- A small contact that earths one side wall of a network card's faceplate to the bay wall beside it.
- The side wall is steel, 0.8 mm thick. The bay wall stands 0.75 mm from its outer face.
- Datum: the centre of a 2 mm rivet through the side wall, which also holds this part.
- A window in the wall starts 3.4 mm from the datum, toward the aisle. It is 4.2 mm long and 5.8 mm high, centred on the rivet's height.
- The card slides in with the rivet end leading, many times in its life. The contact must not catch on the way in or out.
- Apart from the rivet's 0.25 mm head, only the contact itself may stand outside the wall.
- 20,000 a year; air up to 55 °C.

A leaf on the wall's inner face, bulging out through the window, keeps both its ends out of the bay's way. It is 0.05 mm hard 301 stainless, stamped and bent in a progressive die with its bends across the grain.

The leaf is 5.4 mm wide, which leaves 0.2 mm on each side in the window. A 2.1 mm hole takes the rivet. From there the leaf runs flat to the window, steps out through the wall's thickness and then climbs outward over 2.5 mm. That long slope meets the bay wall first on the way in.

The rounded crest stands 1.17 mm outside the wall, so the 0.75 mm gap presses it in by about 0.4 mm. Past the crest the leaf turns back steeply. Its free end stops inside the window, 0.3 mm below the wall's outer face, where a withdrawn card cannot hook it on the bay.

The model, in OpenSCAD:

```openscad
// Left spring.

$fn = 96;

FOIL_T = 0.05;
FOIL_R = 0.4;
PLATE_T = 0.8;
WINDOW_Y = -5;
RIVET_Y = -8.4;
RIVET_HOLE = 2.1;
SIDE_SPRING_W = 5.4;
SIDE_RISE = 1.3;

function heading(a, b) = atan2(b.y - a.y, b.x - a.x);
function ahead(angle) = [cos(angle), sin(angle)];
function leftward(angle) = [-sin(angle), cos(angle)];

// Points of the arc that rounds a corner with radius r, each with its direction
function bend(before, corner, after, r) =
    let (
        way_in = heading(before, corner),
        way_out = heading(corner, after),
        turn = (way_out - way_in + 540) % 360 - 180,
        setback = r * tan(abs(turn) / 2),
        to_centre = sign(turn) * r,
        centre = corner - ahead(way_in) * setback + leftward(way_in) * to_centre,
        steps = ceil($fn * abs(turn) / 360)
    )
    [for (i = [0:steps])
        let (way = way_in + turn * i / steps)
        [centre - leftward(way) * to_centre, way]];

// Sheet whose middle runs through points, from start to end off the XY plane, with inside radius r.
module bent(points, t, r, start, end) {
    last = len(points) - 1;

    // Stations along the middle, each with its direction
    stations = concat(
        [[points[0], heading(points[0], points[1])]],
        [for (i = [1:last - 1])
            each bend(points[i - 1], points[i], points[i + 1], r + t / 2)],
        [[points[last], heading(points[last - 1], points[last])]]
    );

    left = [for (s = stations) s[0] + leftward(s[1]) * t / 2];
    right = [for (i = [len(stations) - 1:-1:0])
        stations[i][0] - leftward(stations[i][1]) * t / 2];

    translate([0, 0, start])
        linear_extrude(height = end - start)
            polygon(concat(left, right));
}

wall = PLATE_T;

x = -FOIL_T / 2;
window = WINDOW_Y - RIVET_Y;

module leaf() {
    difference() {
        bent(
            [
                [x, -2.6],
                [x, window + 0.2],
                [wall, window + 0.6],
                [wall + SIDE_RISE, window + 3.1],
                [wall - 0.3, window + 3.9]
            ],
            FOIL_T, FOIL_R, -SIDE_SPRING_W / 2, SIDE_SPRING_W / 2
        );
        rotate([0, 90, 0])
            cylinder(h = 2 * PLATE_T, d = RIVET_HOLE, center = true);
    }
}

leaf();
```
